This wall closes one side of the battery bay in a driverless pallet truck and keeps the battery off the cables that run outside it. It stands on the floor plate, 94 mm above the floor, between two steel bulkheads 288 mm apart. The 290 kg battery's side is 312 mm from the truck's centreline and its top is 756 mm above the floor. The cables start 330 mm from the centreline. In a hard swerve the battery may lean on the wall with half its weight, 1.4 kN. The lid's rim crosses over the wall at 772 mm. Indoor use; 300 a year.

A flat plate is enough, because three of its edges can be welded: to the floor plate and to both bulkheads. I cut it by laser from 8 mm S235, 288 x 676 mm.

The worst push is the battery's rim pressing on a band about 100 mm high. As a beam across 288 mm, that is 1.4 kN x 288 / 4 = 101 N m over 1,067 mm³, or 94 MPa, even if the welds are taken as hinges.

The plate is centred 320 mm from the centreline. That leaves 4 mm to the battery and 6 mm to the cables. The top edge is at 770 mm, 14 above the battery, so the tray's rim can't ride over it. There are no holes. It is powder coated with the chassis.

CAD program (CadQuery, mm):

```python
"""Bay wall. Y = 0 is the middle of its thickness, 320 from the truck's centreline; Z is up from the floor."""

import cadquery as cq

ARM_TOP = 82
FLOOR_T = 12
FLOOR_TOP = ARM_TOP + FLOOR_T
REAR_X = 283
REAR_T = 8
FRONT_X = 579
BAY_X = REAR_X + REAR_T
BAY_T = 8
BAY_TOP = 770

wall = (
    cq.Workplane("XY", origin=(BAY_X, 0, FLOOR_TOP))
    .box(FRONT_X - BAY_X, BAY_T, BAY_TOP - FLOOR_TOP, centered=(False, True, False))
)

result = wall
```
